Inner front wall of a battery cabinet, behind a perforated door. x from the centre line, z from the floor, y back from its front face.

- Frame: M4 threads at x ±70, z 106.5 and 857. Shelves: at x 0 and ±79, z 273.5, 465.5 and 657.5.
- Side panels at x ±123.8 screw to it at y 15.5, z 142, 370, 577 and 826.
- Battery clamps leave sideways at z 161, 353, 545 and 737. Their ends are 18 mm high and reach forward to y 11.
- Top cover at z 866.8, top rails from z 847.5, deck at z 95.
- Door hinge lugs pass at the right: above, outside x 112.5; below, outside x 103.5 up to z 99. A stay's tongue passes at x 22 to 58, up to z 95.
- The door's lock hook, 2 mm thick, swings through at z 844, x -65.5 to -45, and catches behind, towards the left. 50 N on the shut door's edge gives 50 x 242 / 187 = 65 N there.
- The door's earth wire ends on an M4 stud, pressed into the panel at x 50, z 700 and pointing forward.
- Cooling air enters without a fan; IP20. 600 a year.

The panel closes the front, holds the door's lock and serves as both front corner posts. 2 mm galvanised sheet is turret-punched, with drawn M4 collars for the side panels, and bent twice.

The flanges are 24 mm deep and run from z 100 to 842, clear of deck and top rails. At each clamp they are notched 20 mm high, so a clamp comes straight out with the panel in place. The notch starts at y 10 and leaves 10 mm of flange to carry on past it.

Nine screws tie the shelves to the web, besides the four into the frame.

The lock needs no separate keeper: its hook passes a slot 23.5 x 6 mm and grips behind the sheet. Corners are cut away for the hinge lugs, and a low notch clears the stay's tongue.

Air enters through 28 upright slots, 5 mm wide, which a 12 mm finger can't pass. Four 80 mm openings with fan screw holes are closed with film.

The part in build123d (millimetres):

```python
"""Front panel. Bare inner plate behind the door; it is the lock's keeper, and its flanges are the front corner posts.
Here y counts from the door's front: the panel's front face is y = 38."""

from build123d import *

WIDTH = 250
HEIGHT = 868
HALF = WIDTH / 2
BODY_FRONT, BODY_REAR, BODY_BOTTOM = 35, 880, 93
BODY_MID = (BODY_FRONT + BODY_REAR) / 2
SKIN_T, FRAME_T, DECK_T, PLATE_T = 1.2, 1.5, 2, 4
COLLAR_H = 1.3  # drawn and tapped collars
CLEAR = {4: 4.5, 5: 5.5, 6: 6.6, 12: 13.5}  # ISO 273 medium
INNER = HALF - SKIN_T
CEILING = HEIGHT - SKIN_T
FRONT_Y = 38
FRAME_FRONT = FRONT_Y + DECK_T
PANEL_FLANGE, FLANGE_LOW, FLANGE_TOP = 24, 100, 842
END_SCREW_X, END_SCREW_LOW = 70, 106.5
FAN_D, FAN_HOLES = 80, 71.5  # empty seats for 80 mm fans
FAN_X, FAN_ZS = 56.5, (173, 375)
SLOT_W, SLOT_L, SLOT_PITCH = 5, 32, 12.5
SLOT_COUNT, SLOT_ZS = 7, (236, 306)
DECK_Z = BODY_BOTTOM + DECK_T
BAY_YS = (64, 730)  # the battery bay, front and rear
BAY_Y = sum(BAY_YS) / 2
RAIL_X = 112.5
TOP_SCREW_Z = 857
UPRIGHT_SCREW_Y = 404
UPRIGHT_SCREWS = {BODY_MID - UPRIGHT_SCREW_Y: (142, 370, 577, 826), BODY_MID + UPRIGHT_SCREW_Y: (142, 370, 598, 826)}
DOOR_BACK = 34
DOOR_STUD, FRONT_STUD = (92, DOOR_BACK, 732), (50, FRAME_FRONT, 700)  # bonding studs
LEAF_TAIL_W, LOWER_TAIL_W = 8, 17
LEAF_X = RAIL_X + LEAF_TAIL_W  # the tails' outer edge
LEAF_ROOM = 2
HEAD_ROOM = 3  # under the upper leaf: the pin's clip, and the scatter of two weldments
LEAF_ZS = (DECK_Z, CEILING - FRAME_T - PLATE_T)
CAP_HIGH = LEAF_ZS[1] - HEAD_ROOM
STAY_X = 40
TONGUE_W = 36
LOCK_X = -70
LOCK_L = 13
CAM_Z = CAP_HIGH - LOCK_L - 0.2
CAM_ARM = (4.5, 14)
CAM_SWEEP, KEEPER_H = 27, 6  # the hook's slot in the front panel
TIER_COUNT, TIER_PITCH = 4, 192
TIER_ZS = [DECK_Z + k * TIER_PITCH for k in range(TIER_COUNT)]
SHELF_SCREW_X, SHELF_SCREW_DROP = 79, 13.5
RETAINER_L = 664
RETAINER_RISE = 66
EAR_L = 16
EAR_H = 18
EAR_PLAY = 1
RIGHT = (1, 0, 0)
FRONT = (0, -1, 0)
BACK = (0, 1, 0)
UP = (0, 0, 1)
SIDES = (-1, 1)
ON, UNDER = (Align.CENTER, Align.CENTER, Align.MIN), (Align.CENTER, Align.CENTER, Align.MAX)


def span(size, middle=0):
    return middle - size / 2, middle + size / 2


def facing(way, points):
    """Places whose z axis points along way: a screw's head lies on that side."""
    return [Location(Plane(tuple(p), x_dir=BACK if way[0] else RIGHT, z_dir=way)) for p in points]


def raised(places, by):
    return [place * Pos(0, 0, by) for place in places]


def behind(places, depth):
    """The same axes, seen from the far face of the work."""
    return [place * Pos(0, 0, -depth) * Rot(180, 0, 0) for place in places]


def upright_screws(side):
    return facing((side, 0, 0), [(side * HALF, y, z) for y, zs in UPRIGHT_SCREWS.items() for z in zs])


def end_screws(way, y):
    return facing(way, [(s * END_SCREW_X, y, z) for z in (END_SCREW_LOW, TOP_SCREW_Z) for s in SIDES])


SHELF_SCREWS = facing(FRONT, [(k * SHELF_SCREW_X, FRONT_Y, z - SHELF_SCREW_DROP) for z in TIER_ZS[1:] for k in (-1, 0, 1)])
BOND_STUDS = facing(FRONT, [DOOR_STUD, FRONT_STUD])
BOND_SEATS = raised(BOND_STUDS[:1], SKIN_T) + raised(BOND_STUDS[1:], DECK_T)


def outline(points, radii=None):
    """A closed sketch through points; radii: corner number to radius."""
    with BuildSketch() as sketch:
        with BuildLine():
            Polyline(*points, close=True)
        make_face()
        for corner, radius in (radii or {}).items():
            fillet(sketch.vertices().sort_by_distance((*points[corner], 0))[0], radius)
    return sketch.sketch


def bent(points, t):
    """The section of a folded sheet: one face runs through points, the metal lies to their left."""
    line = [Vector(p) for p in points]
    ways = [(b - a).normalized() for a, b in zip(line, line[1:])]
    lefts = [Vector(-w.Y, w.X) for w in ways]
    far = [p + (a + b) * (t / (1 + a.dot(b))) for p, a, b in zip(line, lefts[:1] + lefts, lefts + lefts[-1:])]
    radii = {}
    for k, (a, b) in enumerate(zip(ways, ways[1:]), 1):
        radii[k], radii[-1 - k] = (2 * t, t) if a.cross(b).Z > 0 else (t, 2 * t)
    return outline([(p.X, p.Y) for p in line + far[::-1]], radii)


def along_y(sketch, y0, y1, mode=Mode.ADD):
    """Extrudes a sketch drawn in (x, z)."""
    extrude(Plane.XZ.offset(-y0) * sketch, y1 - y0, dir=BACK, mode=mode)


def along_z(sketch, z0, z1, mode=Mode.ADD):
    """Extrudes a sketch drawn in (x, y)."""
    extrude(Plane.XY.offset(z0) * sketch, z1 - z0, dir=UP, mode=mode)


def block(xs, ys, zs, mode=Mode.ADD):
    with Locations(tuple(sum(pair) / 2 for pair in (xs, ys, zs))):
        Box(*(abs(b - a) for a, b in (xs, ys, zs)), mode=mode)


def holes(places, d, depth=8):
    with Locations(*places):
        Cylinder(d / 2, depth, align=UNDER, mode=Mode.SUBTRACT)


def pegs(places, d, length):
    with Locations(*places):
        Cylinder(d / 2, length, align=ON)


def tapped_collars(places, d, t):
    """Collars drawn away from the face that the places lie on, and tapped."""
    pegs(behind(places, t), d + t, COLLAR_H)
    holes(places, d, t + COLLAR_H)


def vent_slots(centres, count):
    with BuildSketch() as sketch:
        with Locations(*centres), GridLocations(SLOT_PITCH, 0, count, 1):
            SlotOverall(SLOT_L, SLOT_W, rotation=90)
    return sketch.sketch


web = (FRONT_Y, FRAME_FRONT)
fans = [(s * FAN_X, z) for s in SIDES for z in FAN_ZS]
with BuildPart() as panel:
    along_z(bent([(-INNER, FRONT_Y + PANEL_FLANGE), (-INNER, FRONT_Y), (INNER, FRONT_Y), (INNER, FRONT_Y + PANEL_FLANGE)], DECK_T), FLANGE_LOW, FLANGE_TOP)
    block((2.5 * DECK_T - INNER, RAIL_X - FRAME_T), web, (BODY_BOTTOM, CEILING))  # the hinge leaves pass at the right
    for z in TIER_ZS:  # the battery clamps' ends and screws pass the flanges
        block(span(WIDTH), span(RETAINER_L + 2 * (EAR_L + EAR_PLAY), BAY_Y), span(EAR_H + 2 * EAR_PLAY, z + RETAINER_RISE), Mode.SUBTRACT)
    with BuildSketch(Plane.XZ.offset(-FRAME_FRONT)):
        with Locations(*fans):
            Circle(FAN_D / 2)
            with GridLocations(FAN_HOLES, FAN_HOLES, 2, 2):
                Circle(CLEAR[4] / 2)
    extrude(amount=DECK_T, mode=Mode.SUBTRACT)
    along_y(vent_slots([(s * FAN_X, z) for s in SIDES for z in SLOT_ZS], SLOT_COUNT), *web, Mode.SUBTRACT)
    block((LOCK_X + CAM_ARM[0] - 1, LOCK_X + CAM_SWEEP), web, span(KEEPER_H, CAM_Z - DECK_T / 2), Mode.SUBTRACT)  # keeper slot
    block(span(TONGUE_W + 2, STAY_X), web, (BODY_BOTTOM, DECK_Z + 1), Mode.SUBTRACT)
    block((LEAF_X - LOWER_TAIL_W - LEAF_ROOM, HALF), web, (BODY_BOTTOM, FLANGE_LOW), Mode.SUBTRACT)
    holes(end_screws(FRONT, FRONT_Y) + SHELF_SCREWS, CLEAR[4])
    holes(BOND_SEATS[1:], 4)
    tapped_collars(raised([place for s in SIDES for place in upright_screws(s)[:4]], -SKIN_T), 4, DECK_T)

result = panel.part
```
